- Closes one end of a projection lens barrel and holds a stack of lenses and cells in place.
- It bears on the outermost lens: 97.98 mm across, with a flat land outside 94.5 mm. Light uses the full 94.5 mm. The glass bulges outward 12.9 mm beyond the land.
- Datum: that land. The barrel's M100 x 1 inside thread starts 1.5 mm outward from it, after a 100.3 mm relief. The barrel's mouth is 14 mm from the land at the lower end and 16 mm at the upper.
- One of the two barrel ends faces down, so the part there carries the whole stack, under 2 kg.
- It can be reached only through the mouth, and must come out again for cleaning.
- Stray light must be kept down.
- 80 a year.

A threaded ring suits this: it adjusts to the real height of the stack and unscrews for cleaning. It is turned from aluminium and anodised black.

The opening is 94.5 mm, so it clips no light and still covers the lens land, which is 1.74 mm wide. Two kilograms is about 20 N. Spread over that land, some 526 mm², it presses the glass with only 0.04 MPa.

The ring is 7 mm high. The first 1.5 mm lies in the thread relief, so 5.5 turns engage. Its outer face stays at least 7 mm inside the barrel's mouth.

Two slots, 2.4 mm wide and 1 mm deep, take a key. The glass stands 5.9 mm above the ring at its middle, so the key has to be a hollow one that touches only the rim.

The model, in OpenSCAD:

```openscad
// Lens retainer.

$fn = 360;
eps = 0.01;

CLEAR_D = 94.5;
RETAINER_D = 100;
LENS_RETAINER = [RETAINER_D, CLEAR_D, 7];

// A ring about the z axis, with its lower outer edge chamfered by lead_in.
module ring(d, hole, height, lead_in) {
    rotate_extrude()
        polygon([
            [hole / 2, 0],
            [d / 2 - lead_in, 0],
            [d / 2, lead_in],
            [d / 2, height],
            [hole / 2, height]
        ]);
}

module spanner_slots(d, z) {
    translate([-d / 2 - 1, -1.2, z - 1])
        cube([d + 2, 2.4, 1 + eps]);
}

// A threaded ring that holds the stack of lenses and cells in the barrel.
module make_retainer(thread, opening, height) {
    difference() {
        ring(thread, opening, height, lead_in = 0.5);
        spanner_slots(thread, height);
    }
}

make_retainer(LENS_RETAINER[0], LENS_RETAINER[1], LENS_RETAINER[2]);
```
